We need a support for the free end of a ball screw. It must let the screw grow lengthways, and let the screw itself set the block's sideways position before bolting down. Datum: slider-side face X0, foot Z0, centre Y0; screw axis at Z44. An end cap limits it to 22 mm along X.

- Bearing: 22 mm outside, X9 to X15.
- Buffer on the slider side: 20 mm neck, 1.5 long, then a 21.2 mm barb. It passes on knocks of 2 J.
- Base: a channel 46 mm wide, with walls up to Z13. M5 screws from below, in 5.5 mm holes, at X6 and 4 mm dowels at X16.5, Y±17.5.
- Four M4 cap screws in the ball nut, at the corners of a 30 mm square round the axis, are put in and started through the block.
- A 6 mm grease nozzle passes at Z18 and Z60.5, Y0.
- End cap: M3 at Y±18, Z18 and Z69.
- Covers, all M4 at X15: top at Z77.5, Y±11; sides at Y±37, Z34. The gap between them, Z59 to Z72, is to be closed.

Yearly need: 1,500.

The block is short and pierced from every side, so I mill it from 6061-T6 bar. Foot and bearing bore are cut in one set-up, which holds the axis within ±0.01 mm of its height.

One 22 H7 bore runs from the cap side and stops 1.3 mm short of the slider side. The bearing slides in it. The remaining lip has a 20 mm hole, and the buffer's barb snaps in behind it, so the same bore serves both.

Both dowels stand in slots 4.05 mm wide and 5 mm long across the body. The block can move 0.25 mm either way to follow the screw, as far as its bolts' clearance holes in the base allow, but hardly at all along it, so the dowels take the buffer's knock and the bolts need not hold by friction.

Four 8 mm holes pass the nut's screws, whose heads are 7 mm, and two 7 mm holes pass the nozzle. About 2 mm of metal is left between the upper nozzle hole and the bearing bore. Lugs carry the side covers, and cheeks close the gap between the covers.

CAD program (build123d, mm):

```python
"""Far block. Z counts from the bed here: the foot lies at Z14 and the screw's axis at Z58, 14 more than in the brief."""

import math
from build123d import *

LENGTH = 709
AXIS_Z = 58
FAR_CAP_L = 4
BODY_END = LENGTH - FAR_CAP_L
PITCH = {2.5: 0.45, 3: 0.5, 4: 0.7, 5: 0.8, 6: 1}  # ISO metric coarse
MOUTH, EDGE, LEAD_IN = 0.25, 0.3, 0.5  # chamfers on small holes, on small seats and on large ones
DRILL_POINT, RUN_OUT = 140, 3  # a blind thread is drilled this many pitches deeper
COVER_T, TIP_R = 2, 0.5
SIDE_TOP = 73
PAD_Y, PAD_H = 37, 10  # flat pad behind the upper screws
UPPER_SCREW_Z = 48
FAR_SCREW_X = 698
COVER_THREAD = 8
TOP_Z = 93.5
ROOF_Z = TOP_Z - COVER_T
TOP_SCREW_Y = 11
LEDGE_Z = 14
RAIL_SEAT_Z = 10
GUIDE_H = 28
FAR_BLOCK_L = 22
FAR_BLOCK_X = BODY_END - FAR_BLOCK_L
CHEEK_Y, CHEEK_Z, BEAD_Y, BEAD_H = 29, SIDE_TOP + 1, 30.5, 1.2  # a cheek on each side closes the gap between the covers, and has a bead along its lower edge
BLOCK_FOOT_Y = 22.5
BLOCK_CORNER_R = 2
BLOCK_ROOT_R = 6.5
FAR_WAIST_Y, FAR_SHOULDER_Z = 21, 82.5
BLOCK_BOLT_Y, BLOCK_THREAD = 17.5, 10
FAR_BOLTS, FAR_DOWEL = (6,), 16.5  # from the buffer face
FLANGE_ACCESS_D = 8  # lets the nut's flange bolts and their key through the far block
DOWEL_D = 4
DOWEL_DEPTH = 7
DOWEL_SLOT_L = 5  # across the body; leaves the dowel 0.5 either way
FAR_SLOT_W = DOWEL_D + 0.05  # the far block has a slot on both dowels: they take the buffer's knock, and let the screw centre the block sideways
FLOAT_D = 22
NUT_BOLT_PITCH = 30
BUFFER_NECK_D = 20
BUFFER_NECK_L = 1.5
BUFFER_LIP = BUFFER_NECK_L - 0.2  # what the barb clips behind
GREASE_HOLE_D = 7
GUIDE_NIPPLE_Z, NUT_NIPPLE_R = GUIDE_H - 6, 16.5
GREASE_Z = (RAIL_SEAT_Z + GUIDE_NIPPLE_Z, AXIS_Z + NUT_NIPPLE_R)
CAP_THREAD = 7.5
FAR_CAP_SCREWS = [(y, z) for y in (-18, 18) for z in (32, 83)]
DOWN = (0, 0, -1)
RIGHT = (1, 0, 0)
SIDES = (-1, 1)


def facing(point, normal):
    """A place on a face, with its z along the face's normal."""
    return Plane(point, z_dir=normal).location


def on_axis(x, way=1):
    """A place on the screw's axis, with its z along it."""
    return Location((x, 0, AXIS_Z), (0, 90 * way, 0))


def outline(corners):
    """A closed outline through corners (u, v) or (u, v, radius)."""
    with BuildSketch() as sketch:
        with BuildLine():
            Polyline([c[:2] for c in corners], close=True)
        make_face()
        for u, v, radius in (c for c in corners if len(c) == 3):
            fillet(sketch.vertices().sort_by_distance((u, v, 0))[0], radius)
    return sketch.sketch


def both_sides(half):
    return half + [(-c[0], *c[1:]) for c in reversed(half)]


def turned(profile):
    """A solid of revolution about z from corners (r, z)."""
    with BuildPart() as part:
        revolve(Plane.XZ * outline(profile), Axis.Z)
    return part.part


def point_length(d):
    return d / 2 / math.tan(math.radians(DRILL_POINT / 2))


def tapped(places, d, depth):
    """Blind threads, with the tap drill running on below them."""
    core, deep = d - PITCH[d], depth + RUN_OUT * PITCH[d]
    tool = turned([(0, 0), (d / 2 + MOUTH, 0), (d / 2, -MOUTH), (d / 2, -depth), (core / 2, -depth), (core / 2, -deep), (0, -deep - point_length(core))])
    with Locations(*places):
        add(tool, mode=Mode.SUBTRACT)


def reamed(places, d, depth):
    """Blind dowel holes, drilled 0.2 under and 1 deeper."""
    core = d - 0.2
    tool = turned([(0, 0), (d / 2 + MOUTH, 0), (d / 2, -MOUTH), (d / 2, -depth), (core / 2, -depth), (core / 2, -depth - 1), (0, -depth - 1 - point_length(core))])
    with Locations(*places):
        add(tool, mode=Mode.SUBTRACT)


def bored(places, d, depth, mouth=0.0):
    """Flat-bottomed or through holes, with a chamfer at the mouth."""
    rim = [(d / 2 + mouth, 0), (d / 2, -mouth)] if mouth else [(d / 2, 0)]
    tool = turned([(0, 0), *rim, (d / 2, -depth), (0, -depth)])
    with Locations(*places):
        add(tool, mode=Mode.SUBTRACT)


def block_foot(stock=0.0):
    """The block stands in the base's channel."""
    return [(BLOCK_FOOT_Y - 1 - stock, LEDGE_Z - stock), (BLOCK_FOOT_Y, LEDGE_Z + 1)]


def block_lug(below, above):
    """The lug for a side cover, between flanks that lie so far from the middle."""
    low, high = UPPER_SCREW_Z - PAD_H / 2 - 1, UPPER_SCREW_Z + PAD_H / 2 + 1
    return [(below, low, BLOCK_ROOT_R), (PAD_Y, low, BLOCK_CORNER_R), (PAD_Y, high, BLOCK_CORNER_R), (above, high, BLOCK_ROOT_R)]


def block_bead():
    return [(BEAD_Y, CHEEK_Z, TIP_R), (BEAD_Y, CHEEK_Z + BEAD_H, TIP_R)]


def far_block_section():
    """The block's outline seen along X, with inside corners that an end mill leaves."""
    cheek = [(FAR_WAIST_Y, CHEEK_Z, BLOCK_ROOT_R), *block_bead(), (CHEEK_Y, CHEEK_Z + BEAD_H + 2.5, BLOCK_ROOT_R), (CHEEK_Y, FAR_SHOULDER_Z, 1)]
    return outline(both_sides([*block_foot(), *block_lug(BLOCK_FOOT_Y, FAR_WAIST_Y), *cheek, (FAR_WAIST_Y, ROOF_Z, BLOCK_CORNER_R)]))


def dowel_slot(width):
    """Along y, below z = 0; it is milled out from a hole that is drilled as for a reamer."""
    core, deep = DOWEL_D - 0.2, DOWEL_DEPTH + 1
    with BuildPart() as slot:
        with BuildSketch():
            SlotOverall(DOWEL_SLOT_L, width, rotation=90)
        extrude(amount=-DOWEL_DEPTH)
        with BuildSketch():
            SlotOverall(DOWEL_SLOT_L + 2 * MOUTH, width + 2 * MOUTH, rotation=90)
        extrude(amount=-MOUTH, taper=45)
        add(turned([(0, 0), (core / 2, 0), (core / 2, -deep), (0, -deep - point_length(core))]))
    return slot.part


def foot_holes(bolts, dowel, floats=False):
    tapped([facing((x, s * BLOCK_BOLT_Y, LEDGE_Z), DOWN) for x in bolts for s in SIDES], 5, BLOCK_THREAD)
    front, rear = (Plane((dowel, s * BLOCK_BOLT_Y, LEDGE_Z), x_dir=RIGHT, z_dir=DOWN).location for s in SIDES)
    if not floats:
        reamed([front], DOWEL_D, DOWEL_DEPTH)
    slot = dowel_slot(FAR_SLOT_W if floats else DOWEL_D)
    with Locations([front, rear] if floats else [rear]):
        add(slot, mode=Mode.SUBTRACT)


def cover_holes(x):
    tapped([(x, s * TOP_SCREW_Y, ROOF_Z) for s in SIDES], 4, COVER_THREAD)
    tapped([facing((x, s * PAD_Y, UPPER_SCREW_Z), (0, s, 0)) for s in SIDES], 4, COVER_THREAD)


def nut_holes():
    return [(a * NUT_BOLT_PITCH / 2, b * NUT_BOLT_PITCH / 2) for a in SIDES for b in SIDES]


with BuildPart() as block:
    extrude(Plane.YZ * far_block_section(), FAR_BLOCK_L, dir=RIGHT)
    bored([on_axis(0, -1)], BUFFER_NECK_D, BUFFER_LIP, EDGE)
    bored([on_axis(FAR_BLOCK_L)], FLOAT_D, FAR_BLOCK_L - BUFFER_LIP, LEAD_IN)
    bored([on_axis(FAR_BLOCK_L) * Pos(p) for p in nut_holes()], FLANGE_ACCESS_D, FAR_BLOCK_L)
    bored([facing((FAR_BLOCK_L, 0, z), RIGHT) for z in GREASE_Z], GREASE_HOLE_D, FAR_BLOCK_L)
    tapped([facing((FAR_BLOCK_L, y, z), RIGHT) for y, z in FAR_CAP_SCREWS], 3, CAP_THREAD)
    foot_holes(FAR_BOLTS, FAR_DOWEL, floats=True)
    cover_holes(FAR_SCREW_X - FAR_BLOCK_X)

result = block.part
```
